The carrier joins a cart's handle, control housing and batteries to an upright tube. Datum: on its top face, midway between the handle's two grips; x right, y forward, z up.

1. Ahead of it, two clamps hold a 35 mm tube at x 0, y -21. Their backs lie at y -50; M6 screws at x ±26, z -58 and -123.
2. Facing the operator: battery shoes, M5 at x ±96, z -44 and -94; palm switch, M5 at (-34, -22) and (34, -90); 10 mm grommets at (±74, -45) and (28, -32).
3. On top: handle, M6 at (±100, -27) and (±100, 18); housing, 4.2 mm screws at (±131.5, ±12); drawer, M4 at (±82, 10); chin, M4 at (±117, -33); 10 mm grommets at (±43, -27) and (31, -14); 25 mm cable bushing at (0, -21).
4. A grip at x 182, z 139 is pulled backward with 400 N.
5. Dry indoor use; 300 a year.

Everything mounts on two faces at right angles, so one sheet with one bend does the job and needs no weld. It is laser-cut from 6 mm S235, bent to a 6 mm inside radius and powder coated.

The pull on the grip bends the upright web most near the upper clamp: 400 N x 197 mm = 79 N m. Over the 280 mm width, less its holes, that is about 50 MPa. The force gathers at the clamp screws, and the one-sided pull brings up to about 1.5 kN on one of them, so I keep the 6 mm. It also gives their M6 threads a full diameter of depth.

The web is 280 mm wide down to z = -118, where the battery shoes end. Below that only the lower clamp needs metal, so a tongue 150 mm wide runs on to -143.

Clamps and chin screw into tapped holes. All other screws pass through clearance holes into their neighbours.

CAD program (build123d, mm):

```python
"""Carrier."""

from math import acos, sin, tan
from build123d import *

CARRIER_W, CARRIER_T, CARRIER_BEND = 280, 6, 6
WEB_Y, CARRIER_BACK = -56, 36
WEB_DROP, TONGUE_DROP, TONGUE_W = 118, 143, 150
CLAMP_H = 58
CLAMP_PITCH = 52
CLAMP_Z = (-58, -123)
ADAPTER_Y = WEB_Y + CARRIER_T + CLAMP_H / 2
PACK_X = 96
PACK_Z = -75
SHOE_RISE = 6
SHOE_PITCH = 50
PALM_Z = -56
PALM_PITCH = 68
LEAD_HOLE = 10
LEAD_HOLES_WEB = [(-PACK_X + 22, -45), (PACK_X - 22, -45), (28, -32)]  # two packs and the palm switch
LEAD_HOLES_TOP = [(-43, -27), (43, -27), (31, -14)]
RELIEF_HOLE = 25
YOKE_BOLTS = [(x, y) for x in (-100, 100) for y in (-27, 18)]
CASE_SCREWS = [(x, y) for x in (-131.5, 131.5) for y in (-12, 12)]
CHIN_SCREWS = [(-117, -33), (117, -33)]
TRAY_SCREWS = [(-82, 10), (82, 10)]
CLEAR = {2: 2.2, 3: 3.4, 4: 4.5, 5: 5.5, 6: 6.6, 8: 9, 10: 11, 12: 12.5}


def outline(points, plane=Plane.XY):
    """A closed sketch. A corner (u, v, r) is rounded by r, or chamfered by -r."""
    corners = []
    for before, point, after in zip(points[-1:] + points[:-1], points, points[1:] + points[:1]):
        at, size = Vector(point[:2]), point[2] if len(point) > 2 else 0
        back, on = (Vector(before[:2]) - at).normalized(), (Vector(after[:2]) - at).normalized()
        half = acos(max(-1, min(1, back.dot(on)))) / 2
        reach = size / tan(half) if size > 0 else -size
        middle = at + (back + on).normalized() * (size / sin(half) - size) if size > 0 else None
        corners.append((at + back * reach, middle, at + on * reach))
    with BuildSketch(plane) as sketch:
        with BuildLine():
            for (start, middle, end), following in zip(corners, corners[1:] + corners[:1]):
                if middle is not None:
                    ThreePointArc(start, middle, end)
                elif start != end:
                    Line(start, end)
                if (following[0] - end).length > 1e-6:
                    Line(end, following[0])
        make_face()
    return sketch.sketch


def mirrored(half):
    """Corners of an outline that is symmetric about u = 0, from those of its right half."""
    return half + [(-u, *rest) for u, *rest in reversed(half)]


WEB = Plane((0, WEB_Y, 0), x_dir=(1, 0, 0), z_dir=(0, -1, 0))  # the carrier's face toward the operator
CLAMP_HOLES = [(side * CLAMP_PITCH / 2, z) for z in CLAMP_Z for side in (-1, 1)]
SHOE_HOLES = [(side * PACK_X, PACK_Z + SHOE_RISE + way * SHOE_PITCH / 2) for side in (-1, 1) for way in (-1, 1)]
PALM_HOLES = [(way * PALM_PITCH / 2, PALM_Z - way * PALM_PITCH / 2) for way in (-1, 1)]

back, outer = WEB_Y + CARRIER_T, CARRIER_BEND + CARRIER_T
with BuildPart() as p:
    extrude(outline([(WEB_Y, -TONGUE_DROP), (back, -TONGUE_DROP), (back, -CARRIER_T, CARRIER_BEND), (CARRIER_BACK, -CARRIER_T), (CARRIER_BACK, 0), (WEB_Y, 0, outer)], Plane.YZ), CARRIER_W / 2, both=True)
    extrude(outline(mirrored([(TONGUE_W / 2, -TONGUE_DROP, 6), (TONGUE_W / 2, -WEB_DROP, 4), (CARRIER_W / 2, -WEB_DROP, 6), (CARRIER_W / 2, 0)]), WEB), CARRIER_W, both=True, mode=Mode.INTERSECT)
    for plane, groups in ((WEB, ((6, CLAMP_HOLES), (CLEAR[5], SHOE_HOLES + PALM_HOLES), (LEAD_HOLE, LEAD_HOLES_WEB))),
                          (Plane.XY, ((CLEAR[6], YOKE_BOLTS), (CLEAR[4], CASE_SCREWS + TRAY_SCREWS), (4, CHIN_SCREWS), (LEAD_HOLE, LEAD_HOLES_TOP), (RELIEF_HOLE, [(0, ADAPTER_Y)])))):
        with BuildSketch(plane):
            for diameter, places in groups:
                with Locations(*places):
                    Circle(diameter / 2)
        extrude(amount=-CARRIER_T, mode=Mode.SUBTRACT)

result = p.part
```
